- It holds the fixed pin of a gearbox's reverse idler, which overhangs it on one side.
- Datum: the pin's axis; y forward, z up. The pin's seat is 20.06 mm in diameter and 15.4 mm long, and must stay tight.
- Support: two tubular posts, 22 mm outside, come from the case wall on the other side, at (-48.7, -18) and (-98.7, -18). They are welded to the bracket, and an M10 screw passes through each.
- Along the axis there are 19.5 mm between the idler's hub and the next gear's face. That gear overlaps the bracket: its centre is at (15.8, 59.4) and its tip radius is 73.5 mm.
- Load: 1.9 kN across the pin when both tracks slip in reverse, 11 mm in front of the bracket.
- Runs in gear oil. 300 a year.

The narrow gap asks for a flat plate, and the tight pin asks for a thick one. S355 of 15.88 mm fills the gap with 0.5 mm left at the idler's hub and 3.1 mm at the gear. It is laser-cut and left unpainted, since it lives in oil.

The pin's hole is reamed to 20 mm. The pin is 0.06 mm larger, so it is pressed in and needs no nut, for which the gap has no room. The two other holes are tapped M10, so the screws that come through the posts end inside the plate.

The load's line passes about 75 mm from the middle of the two screws and twists the plate by about 140 N m. Over their 50 mm spacing that is 2.8 kN at each screw, and about 3.7 kN at the nearer one with its share of the load itself. The welded posts carry that to the case wall, where the clamping must hold it, which is to be tested.

The outline is a hull round the three holes, with radii of 22 mm at the pin and 14 and 12 mm at the screws.

CAD program (build123d, mm):

```python
"""Reverse bracket.

x is forward and y up, from the machine's origin: the pin's axis, the brief's datum, stands at (326.7, 240.0). The face at z = 0 is toward the idler.
"""

import math
from build123d import *

def polar(centre, radius, angle):
    return centre[0] + radius * math.cos(math.radians(angle)), centre[1] + radius * math.sin(math.radians(angle))


def heading(a, b):
    return math.degrees(math.atan2(b[1] - a[1], b[0] - a[0]))


def meeting(a, from_a, b, from_b):
    """The point at these distances from a and b, on the right of the line from a to b."""
    apart = math.dist(a, b)
    return polar(a, from_a, heading(a, b) - math.degrees(math.acos((from_a ** 2 + apart ** 2 - from_b ** 2) / (2 * from_a * apart))))


T16 = 15.88
AXLE = (0, 285)
MODULE = 3
FIRST = (17, 63)
REVERSE = (17, 24)
FINAL = (17, 52)
CENTRES = MODULE * sum(FIRST) / 2
STEER = polar(AXLE, MODULE * sum(FINAL) / 2, 8)
SHUTTLE = polar(STEER, CENTRES, 0)
COUNTER = polar(SHUTTLE, CENTRES, 0)
REVERSE_AT = meeting(SHUTTLE, CENTRES, COUNTER, MODULE * sum(REVERSE) / 2)
REVERSE_POSTS = [(278, 222), (228, 222)]


def spans(wheels):
    """(centre, radius, angle on, angle off) of a band that runs anticlockwise round wheels; it passes behind one of negative radius."""
    off = [heading(a, b) - math.degrees(math.acos((ra - rb) / math.dist(a, b))) for (a, ra), (b, rb) in zip(wheels, wheels[1:] + wheels[:1])]
    return [(c, r, on, on + (to - on) % math.copysign(360, r)) for (c, r), on, to in zip(wheels, off[-1:] + off, off)]


class Band(BaseSketchObject):
    """All that lies inside a band round these wheels, grown all round."""

    def __init__(self, wheels, grow=0.0, mode=Mode.ADD):
        arcs = [[polar(c, r + grow, a) for a in (on, (on + off) / 2, off)] for c, r, on, off in spans(wheels)]
        with BuildSketch() as band:
            with BuildLine():
                for arc, following in zip(arcs, arcs[1:] + arcs[:1]):
                    ThreePointArc(*arc)
                    Line(arc[2], following[0])
            make_face()
        super().__init__(band.sketch, mode=mode)


with BuildPart() as bracket:
    with BuildSketch():
        Band([(REVERSE_POSTS[1], 12), (REVERSE_POSTS[0], 14), (REVERSE_AT, 22)])
    extrude(amount=T16)
    with Locations(*REVERSE_POSTS):
        Hole(10 / 2)
    with Locations(REVERSE_AT):
        Hole(20 / 2)

result = bracket.part
```
